- A small infrared range sensor sits on a circuit board under a clear lid. This part keeps the light it sends from leaking straight into its receiver.
- Datum: top of the board at z = 0, middle of the sensor.
- Sensor (ST VL53L0X): 4.4 mm long in x, 2.4 mm wide and 1 mm high, with its two eyes at x = ±1.5 mm. Nothing may ever press on it.
- Lid: a window with its underside at z = 7.2, in a pocket 8.9 x 5.7 mm that opens downward at z = 6.4. The part is carried by the lid and comes off with it.
- Motion: a thumb on the lid lowers it by about 0.1 mm before other stops take the load.
- 24 a year.

Light can cross over in two places: in the air above the sensor and by reflection at the window. So the hood runs all the way from 0.5 mm over the chip up to the window, with a 1 mm wall between two tunnels. Each tunnel starts 2 mm square over its eye and flares to 3.2 x 4.2 mm at the window, to leave room for the spreading beam.

Resin blackened with carbon stops infrared. Tapering tunnels beside thin walls are simple to print, with the window face on the build plate.

The outside is 8.6 x 5.4 mm, which leaves 0.15 mm a side in the lid's pocket for bonding. Two feet at the ends reach down to 0.4 mm above the board. The mouth is 0.5 mm above the sensor, so if the lid is ever pushed too far, the feet land first and the chip is spared.

The part in build123d (millimetres):

```python
"""Range hood. z = 0 is the top of the main board. Its feet stand lower than its mouth, so that it can never touch the sensor."""

from build123d import *

DEPTH = 14
LID_H = 5
RANGE_H = 1
EYE_X = 1.5
HOOD_L, HOOD_W, HOOD_WALL, HOOD_GAP, HOOD_FOOT, SEPTUM_T, EYE_W, WINDOW_T = 8.6, 5.4, 0.6, 0.5, 1, 1, 2, 0.8
HOOD_CLEAR = 0.4  # under its feet, so that the stop posts land first
BOARD_T = 1.2
BOARD_Z = 9.8  # the board's underside, above the floor of the housing

mouth, top = RANGE_H + HOOD_GAP, DEPTH + LID_H - WINDOW_T - BOARD_Z - BOARD_T
with BuildPart() as hood:
    with BuildSketch(Plane.XY.offset(mouth)):
        Rectangle(HOOD_L, HOOD_W)
    extrude(amount=top - mouth)
    with BuildSketch(Plane.XY.offset(mouth)):  # feet
        with GridLocations(HOOD_L - HOOD_FOOT, 0, 2, 1):
            Rectangle(HOOD_FOOT, HOOD_W)
    extrude(amount=HOOD_CLEAR - mouth)
    for side in (-1, 1):  # a flaring tunnel for each eye
        for z, length, width in ((mouth, 2 * EYE_X - SEPTUM_T, EYE_W), (top, (HOOD_L - SEPTUM_T) / 2 - HOOD_WALL, HOOD_W - 2 * HOOD_WALL)):
            with BuildSketch(Plane.XY.offset(z)):
                with Locations((side * (SEPTUM_T + length) / 2, 0)):
                    Rectangle(length, width)
        loft(mode=Mode.SUBTRACT)

result = hood.part
```
